This panel carries the operating controls at the left of a training station's sloping console. Datum: the middle of the panel's place, at the top edge of the console's face; y runs up the face.

- Controls: start, stop and reset buttons with 24 mm square bezels, and a key switch with a 22 mm round bezel. All have M16 threads and ring nuts 20 mm across flats.
- A tag 14 mm wide hangs up to 56 mm below the key switch.
- The console has a window behind the panel, from x = −34 to 34 and y = −123 to −17.
- It has M3 threads at (0, −9) and (0, −131).
- The next panel begins at x = 40. Sockets begin at x = −46. The face ends at y = −140.
- Students touch it daily. 150 a year.

Everything here is flat, so the panel is one laser-cut blank of 1.5 mm DC01 steel, tumbled to take the edges off and then powder coated. It measures 79.5 x 136 mm, which leaves 0.25 mm to the line shared with the next panel and covers the window all round. Two 3.4 mm holes take the M3 screws.

The four controls stand in two rows, at x = ±17 and y = −31 and −63. The square bezels are then 10 mm apart sideways and 8 mm apart in height, enough to press one without its neighbour. Behind the panel, a ring nut's corner reaches 11.5 mm from its centre, so the upper nuts end at y = −19.5, inside the window.

The key switch belongs in the lower row: its tag then hangs over blank panel and hides no button. Holes of 16.3 mm clear the M16 threads, even with some coating on their edges.

The model, in FreeCAD:

```python
"""Button panel."""

import FreeCAD as App
import Part
from FreeCAD import Vector

CLEAR = {2.5: 2.9, 3: 3.4, 4: 4.5, 5: 5.5, 6: 6.6, 8: 9}
SHEET = 1.5  # the panel's thickness
CONSOLE_H = 140
END_PANEL = 80
PANEL_SCREWS = [(0, -9), (0, 9 - CONSOLE_H)]
BUTTONS = {"Start button": (-17, -31), "Stop button": (17, -31), "Reset button": (-17, -63), "Key switch": (17, -63)}


def box(u0, u1, v0, v1, height, r):
    block = Part.makeBox(u1 - u0, v1 - v0, height, Vector(u0, v0, 0))
    uprights = [e for e in block.Edges if e.BoundBox.ZLength > height / 2]
    return block.makeFillet(r, uprights)


def drill(shape, points, start, end, diameter):
    holes = [Part.makeCylinder(diameter / 2, end - start + 2, Vector(x, y, start - 1)) for x, y in points]
    return shape.cut(holes)


def console_panel(width, holes=(), diameter=0):
    part = box(-width / 2 + 0.25, width / 2 - 0.25, 2 - CONSOLE_H, -2, SHEET, 1)
    part = drill(part, PANEL_SCREWS, 0, SHEET, CLEAR[3])
    if holes:
        part = drill(part, holes, 0, SHEET, diameter)
    return part


def make_button_panel():
    return console_panel(END_PANEL, list(BUTTONS.values()), 16.3)


result = make_button_panel()
Part.show(result)
```
